This small crossbar lets the user tighten a vise's swivel lock without a spanner, by pushing with 100 N at 75 mm from the lock's axis. It slides through an 8.3 mm cross hole in a round nut of 19 mm diameter and must never fall out. A wall stands 15.5 mm from the nut's axis, so the bar has to be slid across and swung past it every half turn; expect oil, damp and the odd knock, and a need of 8,000 a year.

The wall sets the way it is used: slid right across, the short end must pass within 15.5 mm of the axis. With heads 4 mm long, that end stands less than 14 mm out and clears the wall.

At 96 mm overall the long end then reaches 82 mm, which leaves room for a finger at 75 mm. The bar is 8 mm thick. At the nut's side it carries 100 N x 65 mm, or 6.5 N m, about 130 MPa.

Both ends are enlarged to 10 mm, against a hole of 8.3 mm, so the bar stays captive. Only one can be made beforehand. It is cold headed, the bar is zinc plated, and the second end is spread once it is through the nut. That needs a soft steel that forms without cracking: 23MnB4, not hardened. Rounded edges spare the fingers.

The model, in FreeCAD:

```python
"""Lock bar."""

import FreeCAD as App
import Part
from FreeCAD import Vector

BAR_D = 8
BAR_L = 96
BAR_END_D = 10
BAR_END = 4

r, k, end = BAR_D / 2, BAR_END_D / 2, BAR_L / 2


def circles_at(shape, z):
    """Circular edges at height z above and below the middle."""
    return [
        e
        for e in shape.Edges
        if isinstance(e.Curve, Part.Circle) and abs(abs(e.CenterOfMass.z) - z) < 0.01
    ]


bar = Part.makeCylinder(r, BAR_L - 2 * BAR_END, Vector(0, 0, BAR_END - end))
bottom = Part.makeCylinder(k, BAR_END, Vector(0, 0, -end))
top = Part.makeCylinder(k, BAR_END, Vector(0, 0, end - BAR_END))
result = bar.multiFuse([bottom, top]).removeSplitter().Solids[0]

# outer rims
result = result.makeFillet(1, circles_at(result, end))
# shoulders
result = result.makeFillet(0.4, circles_at(result, end - BAR_END))

Part.show(result)
```
